The horizontal arm of a take-out robot is a mild steel tube with one run of a toothed belt inside. Both its ends are open and must be closed for good, so that less plastic dust and oil mist reaches the belt.

- Tube: 60 x 120 mm outside, 4 mm wall, corners 8 mm radius outside and 4 mm inside. Datum: the centre of its sawn end face.
- Nothing may stand outside the 60 x 120 outline, as other parts lie along the tube's sides.
- At one end a stop block passes 4.5 mm beyond the end face; the closure must stay clear of it. One design serves both ends.
- The belt is reached through windows elsewhere, so the ends are never reopened.
- Load: knocks in handling only.
- The arm is painted after the ends are closed.
- 240 a year.

An end that is never reopened needs no screws or seal, so the cap is welded on. Mild steel S235 welds to the tube and takes the same paint.

It is a flat plate, 56 x 116 mm, laid on the end face. That is 2 mm inside the tube's outline all round, which leaves a ledge where the weld can sit without standing proud of the sides. The plate still covers the inner 2 mm of the 4 mm wall, so it can't fall into the tube and needs no fitting to the bore. Its corners have a 6 mm radius, which keeps the ledge even round the tube's 8 mm corners.

The thickness is 4 mm, equal to the wall, so both edges heat alike in welding. It leaves 0.5 mm to the stop block. The outline is laser cut, with no holes or bends, and either face can go outward.

The part in build123d (millimetres):

```python
"""Arm cap."""

from build123d import *

ARM_X = (360, 420)
ARM_Z = (602, 722)
ARM_WALL = 4


def size(span):
    return span[1] - span[0]


with BuildPart() as p:
    with BuildSketch():
        RectangleRounded(size(ARM_X) - ARM_WALL, size(ARM_Z) - ARM_WALL, 1.5 * ARM_WALL)
    extrude(amount=ARM_WALL)

result = p.part
```
